Users of a mobile robot bolt instruments to a perforated deck, right above a live 12 V circuit board. A guard must keep long screws and dropped parts off the board.

Datum: the board's middle; x across, y rearward.

- The board is 136 x 90 mm. A fuse holder at (38, 21) stands 12.5 mm above it. Leads plug in along its front edge and need cover too.
- Four M3 threaded posts at (±63, -39) and (±63, 24) end 15 mm above the board. The deck's underside is 8.9 mm above their ends, and the deck is 3 mm thick.
- The guard must lift out through the body's opening once the deck is off. This opening is 134.8 mm wide at the rear, behind y = 39, and wider ahead. Its front edge is an arc through (±82, -46) and (0, -56).
- It must insulate, bear a screw's tip turned against it by hand, and leave the payload screws as much depth as possible.
- 60 a year, indoors.

Glass-epoxy sheet (FR4) insulates, and a screw turned against it only scratches it. The guard is a flat plate of 4 mm, routed and drilled from sheet, on four posts. It leaves 4.9 mm under the deck, so a payload screw may reach 7.9 mm below the deck's top face. Above the guard's own screw heads it is less.

The plate must be stiff enough to hold off a long screw. An M3 screw turned by hand with 0.1 N m pushes with about 0.1 / (0.2 x 0.003) = 170 N. A 2 mm plate of polycarbonate (2,300 MPa) would leave payload screws 2 mm more depth, but it is too soft. Taken as a beam 100 mm wide between posts 126 mm apart, it sags by 2.7 mm under only 10 N at its middle, so the screw would drive it down onto the board's parts. The plate is therefore of FR4 (20,000 MPa). The deck's holes reach back to y = 31, near the plate's rear edge, where only about half its width bears the push. Taken as a beam 50 mm wide, it sags there by 1.3 mm under 170 N and stays clear of the fuse holder, 2.5 mm below; a 3 mm sheet would sag by 3.1 mm. The guard's own screws are M3 x 8, which reach 4 mm into the posts; M3 x 6 would reach only 2 mm.

The opening sets the outline. The plate is 134 mm wide, which leaves 0.4 mm each side at the rear, and covers the board to within 1 mm of its side edges. At the front it follows the opening's arc and reaches y = -55, 10 mm beyond the board, so the plugs of the front leads are covered as well. The corners are rounded by 4 mm.

Four 3.4 mm holes fit the posts. They leave 2.3 mm of material to the side edges, which suffices because the screws only hold the plate down.

The model, in CadQuery:

```python
"""Power guard. Keeps the payload's screws, and what drops through the deck's holes, off the power board."""

import cadquery as cq

M3_CLEAR = 3.4
POWER_HOLES = [(s * 63, y) for s in (1, -1) for y in (-39, 24)]
GUARD_THICK = 4  # FR4; a long screw would press a 3 mm sheet onto the fuse holder
POWER_GUARD_X, POWER_GUARD_Y = 67, (-55, -48.5, 45)

x, (nose, corner, back) = POWER_GUARD_X, POWER_GUARD_Y
guard = (
    cq.Workplane("XY")
    .moveTo(x, corner)
    .lineTo(x, back)
    .lineTo(-x, back)
    .lineTo(-x, corner)
    .threePointArc((0, nose), (x, corner))
    .close()
    .extrude(GUARD_THICK)
    .edges("|Z")
    .fillet(4)
    .faces(">Z")
    .workplane(origin=(0, 0, 0))
    .pushPoints(POWER_HOLES)
    .hole(M3_CLEAR)
)

result = guard
```
